A 19 g motor sits loose in the neck of a gearbox, and this piece must hold it on its seat through knocks, with about 2 N or more on each side, yet come off by hand. Take the end face of the motor's rear boss as datum, forward positive: the boss is 10 mm across and 2 mm long, a 2 mm shaft turns in it and stands out 1.3 mm behind, and the cap that follows is 20 mm round and 15 mm over its flats. On both flat sides the neck starts at 15 mm, 8.6 mm from the axis, and has a hook 5 mm wide that starts at 17.5 mm, with its holding face at 22 mm and a 0.5 mm lip whose underside is 10.4 mm from the axis; a metal edge, of the tab that the gearbox is afterwards bolted to, stands at 24.5 mm on one side, another motor's shaft begins 2.7 mm behind the datum, solder tags on one flat must stay reachable 5 to 8 mm off centre, and 12,000 are needed a year.

The piece must act as a spring, so I mould a U in LDPE, which stretches over the hooks by hand. ABS would need about ten times the pull.

The windows' front edges are moulded 0.6 mm short of the hooks' faces, so the legs stay stretched. I estimate 4.6 N a leg, to be tested along with how much of it creep takes away. LDPE held stretched loses about half its pull within weeks, which leaves some 2.3 N. Legs only 0.3 mm short would pull 2.3 N new but some 1.2 N later, and miss the 2 N by about 0.8 N. To pass the 0.5 mm lip each leg must stretch 1.1 mm in all. A 0.8 mm thick dome bears on the boss, and the dish round it stands 1.2 mm clear of the cap, so pressing the dish gives that travel. It also carries the front end 0.3 mm past where the metal edge stands, and the other motor blocks the way back, so the strap goes on and comes off only with the gearbox unbolted from its tab. A 3.6 mm hole clears the shaft. The dome is only 0.6 mm proud of the dish, so its edge round is 0.5 mm.

The legs are about 9.5 mm wide, which leaves the tags' outer ends free. A frame 1.4 mm thick round each window, 0.4 mm proud of the leg, gives a finger hold and still fits under the lip. The front end stops 0.8 mm short of the metal edge as moulded, and 0.2 mm short once stretched. The legs open by 2.2 degrees to leave the mould.

The part in OpenSCAD (millimetres):

```openscad
// Motor strap. The motor's axis is x, forward positive; the end face of its rear boss, the brief's datum, lies at x = -53.

$fn = 96;
EPS = 0.01;

BACK_X = -26;
NECK_X = -38;
BOX_W = 22.6;
NECK_Z = 8.6;
HOOK_X = -31;
PLAY = 0.2;
CAN_FLATS = 15;
CAN_L = 20;
CAP_L = 5;
REAR_BOSS_D = 10;
REAR_BOSS_L = 2;
CAP_X = BACK_X - CAN_L;
TAIL_X = CAP_X - CAP_L;
STRAP_T = 1;
STRAP_W = 9.5;
STRAP_END_W = 12.5;
STRAP_END_X = -29.3;
STRAP_END_R = 1;
BUCKLE_X = NECK_X - 0.6;  // the raised frame round each window, by which a leg is drawn forward
BUCKLE_T = 1.4;
DISH_D = 18;
DISH_FLATS = 15;
DISH_EDGE_R = 0.5;
STRAP_BEND_R = 2;
DOME_D = 12.4;  // over the motor's rear boss
DOME_T = 0.8;
DOME_HOLE_D = 3.6;
DISH_GAP = 1.2;  // the dish stands clear of the motor's cap: pressed there, it springs the bars past the hooks' lips
LEG_GAP = 0.6;  // beside the motor's cap, into which the legs bow as they are drawn
DISH_X = TAIL_X - DISH_GAP;
STRAP_SPLAY = 2.2;  // degrees by which the legs open and widen, for the mould
WINDOW_L = 5.5;
WINDOW_W = 6;
WINDOW_R = 0.5;
STRAP_STRETCH = 0.6;  // the legs are moulded this much short, and draw the motor onto its seat even when creep has taken half their pull

boss_x = TAIL_X - REAR_BOSS_L;

function splay(length) = length * tan(STRAP_SPLAY);

function unit(v) = v / norm(v);

// The arc of radius r that rounds the corner p between its neighbours a and b.
function rounded(a, p, b, r) =
    let (
        u = unit(a - p),
        v = unit(b - p),
        half = acos(u * v) / 2,
        centre = p + unit(u + v) * r / sin(half),
        from = p + u * r / tan(half) - centre,
        start = atan2(from.y, from.x),
        turn = sign(cross(v, u)) * (180 - 2 * half),
        steps = ceil($fn / 4)
    )
    [for (i = [0:steps]) centre + r * [cos(start + turn * i / steps), sin(start + turn * i / steps)]];

// The area between an edge and its mirror image across the x axis.
module symmetric(edge) {
    polygon(concat(edge, [for (i = [len(edge) - 1:-1:0]) [edge[i].x, -edge[i].y]]));
}

// In side view, all that lies within the strap's inner face (grown 0) or its outer one, on which the buckles are raised.
module strap_outline(grown, raised = 0, end_x = STRAP_END_X) {
    tail = [DISH_X - grown, CAN_FLATS / 2 + LEG_GAP + grown];
    neck = [BUCKLE_X, NECK_Z + grown];
    buckle = raised > 0 ? [neck + [0, raised]] : [];
    end = [end_x, NECK_Z + splay(end_x - BUCKLE_X) + grown + raised];
    symmetric(concat(rounded([tail.x, 0], tail, neck, STRAP_BEND_R + grown), [neck], buckle, [end]));
}

// Narrow along the can, wide at the buckles.
module strap_plan() {
    tail = DISH_X - STRAP_T;
    side = [BUCKLE_X, STRAP_END_W / 2 - splay(STRAP_END_X - BUCKLE_X)];
    end = [STRAP_END_X, STRAP_END_W / 2];
    symmetric(concat(
        [[tail, STRAP_W / 2 - splay(BUCKLE_X - tail) / 2],
         [BUCKLE_X, STRAP_W / 2 + splay(BUCKLE_X - tail) / 2],
         side],
        rounded(side, end, [end.x, 0], STRAP_END_R)));
}

// Its front bar pulls on the hook.
module strap_window() {
    translate([HOOK_X - STRAP_STRETCH - WINDOW_L / 2, 0])
        offset(r = WINDOW_R) offset(delta = -WINDOW_R)
            square([WINDOW_L, WINDOW_W], center = true);
}

// A plate's cross-section, rounded at its upper corners.
module plate_profile(w, t) {
    intersection() {
        offset(r = DISH_EDGE_R) offset(delta = -DISH_EDGE_R)
            square([w, 2 * t], center = true);
        translate([-w, 0]) square([2 * w, 2 * t]);
    }
}

module disc(d, t) {
    rotate_extrude()
        intersection() {
            plate_profile(d, t);
            square([d, 2 * t]);
        }
}

module dish() {
    translate([DISH_X, 0, 0]) rotate([0, -90, 0]) {
        // a circle with two flats, like the motor's cap
        intersection() {
            disc(DISH_D, STRAP_T);
            rotate([90, 0, 0])
                linear_extrude(2 * DISH_D, center = true)
                    plate_profile(DISH_FLATS, STRAP_T);
        }
        // its dome bears on the motor's rear boss
        disc(DOME_D, DISH_X - boss_x + DOME_T);
    }
}

module band() {
    intersection() {
        rotate([90, 0, 0])
            linear_extrude(2 * STRAP_END_W, center = true)
                difference() {
                    strap_outline(STRAP_T, BUCKLE_T - STRAP_T);
                    strap_outline(0, end_x = STRAP_END_X + EPS);
                }
        linear_extrude(2 * BOX_W, center = true) strap_plan();
    }
}

difference() {
    union() {
        band();
        dish();
    }
    translate([boss_x, 0, 0]) rotate([0, 90, 0])
        cylinder(d = REAR_BOSS_D + PLAY, h = REAR_BOSS_L);
    translate([boss_x - DOME_T - EPS, 0, 0]) rotate([0, 90, 0])
        cylinder(d = DOME_HOLE_D, h = DOME_T + 2 * EPS);
    linear_extrude(2 * BOX_W, center = true) strap_window();
}
```
